This part closes an oil-filled gear chamber in a cast aluminium robot wrist and holds one end of the cross shaft inside. Measured from the chamber's seat face and the shaft's axis, the opening is a 105 mm bore, 19 mm deep, with four M5 threads on a 117 mm circle at 40°, 140°, 220° and 320°; the back of a taper bearing's cup, 47 mm across and 11.5 mm wide, must lie 1.5 mm inside the seat face, and at peak it pushes about 1.6 kN outward and 1.3 kN sideways. Outside is a dry cable space, a pocket 133 mm across that is cut to 116.4 mm in height, where two 8 mm cables need M4 fixings at (34, −7) and (14, 27) mm; the yearly need is 1,500.

Bearing seat, spigot and seat face must run true to one another, so the lid is turned from 6061-T6; its flats and holes follow on the mill.

The cup is pressed into a 46.95 mm bore against a shoulder. Behind it a 41 mm relief, 2 mm deep, leaves a 5.5 mm floor. The spigot is 104.9 mm across and 13 mm long, so it centres the shaft before the screws go in. It carries an O-ring of 3 mm cord, squeezed to 2.5 mm in the bore, which keeps oil out of the cable space.

The flange is 128 mm across and 6 mm thick. Two flats at 112 mm let it into the lower pocket with 2.2 mm on each side. The outward push is 0.4 kN per M5 screw. The cable fixings are blind threads over the thick spigot, so they open no way for oil.

The model, in CadQuery:

```python
"""Bevel lid. The shaft's axis is z, which points out of the chamber; the seat face lies at z = 52."""

import math
import cadquery as cq

LEAD_IN = 0.5
WIDE_SLIP = 0.1
CUP_GRIP = 0.05
SHIM = 0.5
METRIC = {3: (0.5, 2.5, 3.4, 5.5, 2.5), 4: (0.7, 3.3, 4.5, 7, 3), 5: (0.8, 4.2, 5.5, 8.5, 4), 6: (1, 5, 6.6, 10, 5), 8: (1.25, 6.8, 9, 13, 6)}


def circle(radius, angles, centre=(0, 0)):
    return [(centre[0] + radius * math.cos(math.radians(a)), centre[1] + radius * math.sin(math.radians(a))) for a in angles]


CROSS_BEARING = (25, 47, 15, 15, 11.5, 5.2, 19, 15.996, 13.995, -65.17, 74.429)  # 32005
CROSS_CUP_D = CROSS_BEARING[1] - CUP_GRIP
LID_RING = (100, 3)
RELIEF = 2
CROSS_RELIEF_D = 41
LID_Y = 52
LID_BORE = 105
LID_SCREWS, LID_TAP = circle(58.5, (40, 140, 220, 320)), (5, 7.5)
BEVEL_HUB = -35
LID_D, LID_FLAT, LID_T, LID_GROOVE = 128, 112, 6, (LID_RING[0], 43, 3.9)  # groove: floor, place, width
LID_CUP_Y = -BEVEL_HUB + SHIM + CROSS_BEARING[2]
TRUNK_CLAMPS = [(34, -7), (14, 27)]
CLAMP_TAP = (4, 7)


def turn(points):
    """Turns a section, given as radius and height, round the z axis."""
    return cq.Workplane("XZ").polyline(points).close().revolve(360, (0, 0), (0, 1))


def drilled_depth(size, depth):
    return depth + 2 * METRIC[size][0]


def tapped(size, depth):
    core, floor = METRIC[size][1], drilled_depth(size, depth)
    return turn([(0, 1), (size / 2, 1), (size / 2, -depth), (core / 2, -depth), (core / 2, -floor), (0, -floor - 0.3 * core)])


def bevel_lid_contour():
    floor, place, width = LID_GROOVE
    spigot, top, cup = (LID_BORE - WIDE_SLIP) / 2, LID_Y + LID_T, CROSS_CUP_D / 2
    face = LID_CUP_Y - CROSS_BEARING[4]
    return [
        (0, LID_CUP_Y + RELIEF),
        (CROSS_RELIEF_D / 2, LID_CUP_Y + RELIEF),
        (CROSS_RELIEF_D / 2, LID_CUP_Y),
        (cup, LID_CUP_Y),
        (cup, face + LEAD_IN),
        (cup + LEAD_IN, face),
        (spigot - 1, face),
        (spigot, face + 1),
        (spigot, place),
        (floor / 2, place),
        (floor / 2, place + width),
        (spigot, place + width),
        (spigot, LID_Y),
        (LID_D / 2, LID_Y),
        (LID_D / 2, top - LEAD_IN),
        (LID_D / 2 - LEAD_IN, top),
        (0, top),
    ]


lid = turn(bevel_lid_contour()).intersect(cq.Workplane("XY").box(2 * LID_D, LID_FLAT, 4 * LID_Y))
lid = (
    lid.copyWorkplane(cq.Workplane("XY", origin=(0, 0, LID_Y + LID_T)))
    .pushPoints(LID_SCREWS)
    .hole(METRIC[LID_TAP[0]][2])
)
for x, y in TRUNK_CLAMPS:
    lid = lid.cut(tapped(*CLAMP_TAP).translate((x, y, LID_Y + LID_T)))

result = lid
```
